- Joins a chip chute to the side of a milling machine.
- Datum: auger axis, on the outer face of the machine's side wall. x is horizontal, y is up.
- Chute: steel tube, 114.3 mm outside with a 3 mm wall, standing square on this piece and permanently fixed to it.
- Wall: 2.5 mm sheet with a 108 mm opening. Behind it is a 6 mm plate with M8 threads at x = ±52, y = -48 and 45.
- An auger coil 100 mm across passes through, carrying wet chips.
- If chips jam, the auger pushes the chute away with up to 2π x 160 N m / 0.128 m = 7.9 kN.
- The chute must come off with ordinary keys.
- 40 a year.

A flat plate is all that is needed, laser-cut from S235 so that it welds to the tube. The opening is 108.3 mm, the tube's own bore, so there is no inward step to catch chips and the coil has about 4 mm all round.

The plate measures 150 x 140 mm with rounded corners. That leaves at least 17 mm of metal outside the four 9 mm screw holes. The nearest M8 heads sit about 5 mm from the tube, enough for a small weld and a key.

A jam puts 2 kN on each screw, about 12 mm outside the tube. Over a strip 40 mm wide, 8 mm of thickness keeps bending near 2,000 x 12 / 427 = 56 N/mm², and the plate stays flat after welding. Flange and chute are powder coated together.

The model, in OpenSCAD:

```openscad
// Chute flange.

$fn = 192;

CLEARANCE_M8 = 9;
CHUTE_D = 114.3;
CHUTE_WALL = 3;
CHUTE_FLANGE_T = 8;

FLANGE_SIZE = [150, 140];
CORNER_R = 8;
TROUGH_END_SCREWS_X = [-52, 52];
TROUGH_END_SCREWS_Y = [-48, 45];

module flange() {
    linear_extrude(CHUTE_FLANGE_T)
        difference() {
            offset(r = CORNER_R)
                square(FLANGE_SIZE - 2 * [CORNER_R, CORNER_R], center = true);
            circle(d = CHUTE_D - 2 * CHUTE_WALL);
            for (x = TROUGH_END_SCREWS_X, y = TROUGH_END_SCREWS_Y)
                translate([x, y])
                    circle(d = CLEARANCE_M8);
        }
}

flange();
```
